On each side of a roller deck, a rail 644 mm long and 15 mm wide crosses the end of a cross-member and runs on freely to both sides; this part props the rail from below near that crossing. The rail's long edges are rounded by 2 mm, and two M6 screws from below, 35 mm either side of the middle, hold it down on the cross-member. Take the rail's lower outer edge, as it would be unrounded, above the cross-member's middle as the datum: the cross-member's end face is 90 mm wide and 12 mm high, lies directly under the rail and 3 mm inside its outer face, and has M4 threads 18 mm either side of the middle, 6 mm down. A full crate can put 450 N on one rail, shared by its two ends, and there is 120 mm of free height below; 100 a year, indoors.

The 3 mm step between rail and cross-member is just a sheet's thickness. A plate of 3 mm 5052 on the end face therefore finishes flush with the rail and has its upper edge right under it, where the rail's rounding leaves the inner 1 mm to bear.

I make it a trapezium, about 290 mm wide at the top, 136 mm at the bottom and 95 mm high. The wide edge follows the rail well past the 90 mm cross-member. Both sloping sides are folded inward as 24 mm lips, which keep the thin plate from buckling and leave no sharp edge outside.

Two countersunk M4 screws hold it. The crate's load sits at the rail's ends, 322 mm from the middle, but the plate's upper edge ends at 141 mm, so the rail bears on it as a lever. If the rail is held rigidly at the cross-member's edge, 45 mm out, and touches a rigid plate's ends from the start, each end takes 225 x (3 x 277 - 96) / (2 x 96), or about 860 N. Each screw then carries 860 N in shear, or about 111 MPa on its core; even one of class 8.8 yields only at about 370 MPa.

Laser cutting, two countersinks and two bends make it without tools of its own, and tumbling breaks the edges. Five slots of 14 x 5 mm run in a row across its lower part.

CAD program (build123d, mm):

```python
"""Deck support. z = 0 is its outer face, y = 0 the edge under the side rail."""

from build123d import *

SIDES = (1, -1)
CLEAR = {3: 3.4, 4: 4.5, 5: 5.5, 6: 6.6, 8: 9, 10: 11}
SUNK_HEAD = {3: 6.72, 4: 8.96, 5: 11.2, 6: 13.44}  # ISO 10642


def grid(xs, ys):
    return [(x, y) for x in xs for y in ys]


def both(*values):
    return [side * value for side in SIDES for value in values]


DECK_T = 3
DECK_BEND = 4
CROSSHEAD_T = 12
SUPPORT_TOP, SUPPORT_TOE, SUPPORT_H, SUPPORT_LIP, SUPPORT_SCREWS = 150, 68, 95, 24, both(18)
SUPPORT_SLOTS, SUPPORT_SLOT = grid(range(-50, 51, 25), [-64]), (14, 5)
WAYS = {"+x": (1, 0, 0), "-x": (-1, 0, 0), "+y": (0, 1, 0), "-y": (0, -1, 0), "+z": (0, 0, 1), "-z": (0, 0, -1)}
HANGING = (Align.CENTER, Align.CENTER, Align.MAX)
CUT = Mode.SUBTRACT


def seats(way, level, points=((0, 0),)):
    """Places on a face that looks along way; the points give the two other coordinates."""
    k = "xyz".index(way[1])
    return [Plane((*p[:k], level, *p[k:]), x_dir=(0, 1, 0) if k == 0 else (1, 0, 0), z_dir=WAYS[way]).location for p in points]


def drill(places, d, depth):
    with Locations(*places):
        Cylinder(d / 2, depth, align=HANGING, mode=CUT)


def countersink(places, size, depth, sunk=0):
    drill(places, CLEAR[size], depth)
    r = SUNK_HEAD[size] / 2 + sunk
    with Locations(*places):
        Cone(0, r, r, align=HANGING, mode=CUT)


def outline(points, r=0, plane=Plane.XY):
    """A closed outline; r rounds all corners, a third number rounds that one."""
    with BuildSketch(plane) as sketch:
        with BuildLine():
            Polyline(*[p[:2] for p in points], close=True)
        make_face()
        for x, y, size in [(*p, r)[:3] for p in points]:
            if size:
                fillet(sketch.vertices().sort_by_distance((x, y, 0))[0], size)
    return sketch.sketch


def prism(points, plane, length, r=0, mode=Mode.ADD):
    extrude(outline(points, r, plane), length, dir=plane.z_dir, mode=mode)


def window(places, size, r, depth):
    with BuildSketch(*[Plane(place) for place in places]) as sketch:
        SlotOverall(*size) if r == size[1] / 2 else RectangleRounded(*size, r)
    extrude(sketch.sketch, -depth, mode=CUT)


def flange(a, b, out, up, leg, t, r, grow=(0, 0)):
    """A square bend that starts at the line a-b on the sheet's inner face and turns from out to up; grow widens its leg at a and b."""
    a, b, out, up = Vector(a), Vector(b), Vector(WAYS.get(out, out)), Vector(WAYS.get(up, up))
    along, plane = (b - a).normalized(), Plane(a + up * r, x_dir=out, z_dir=out.cross(up))
    with BuildSketch(plane) as bend:
        Circle(r + t)
        Circle(r, mode=CUT)
        Rectangle(r + t, r + t, align=(Align.MIN, Align.MAX), mode=Mode.INTERSECT)
    extrude(bend.sketch, (b - a).length, dir=along)
    straight = outline([(r, 0), (r + t, 0), (r + t, leg), (r, leg)], plane=plane.offset(-grow[0] * along.dot(plane.z_dir)))
    extrude(straight, (b - a).length + sum(grow), dir=along)


t, r = DECK_T, DECK_BEND
slope = Vector(SUPPORT_TOE - SUPPORT_TOP, -SUPPORT_H).normalized()
inset = (t + r) / -slope.Y
top, toe = Vector(SUPPORT_TOP - inset, 0), Vector(SUPPORT_TOE - inset, -SUPPORT_H)
with BuildPart() as support:
    prism([(-top.X, 0), (-toe.X, toe.Y), (toe.X, toe.Y), (top.X, 0)], Plane.XY.offset(-t), t)
    for side in SIDES:
        a, b = top + slope * 2, toe - slope * 6
        flange((side * a.X, a.Y, -t), (side * b.X, b.Y, -t), (-side * slope.Y, slope.X, 0), "-z", SUPPORT_LIP - t - r, t, r)
    window(seats("+z", 0, SUPPORT_SLOTS), SUPPORT_SLOT, SUPPORT_SLOT[1] / 2, t)
    countersink(seats("+z", 0, grid(SUPPORT_SCREWS, [-CROSSHEAD_T / 2])), 4, t)

result = support.part
```
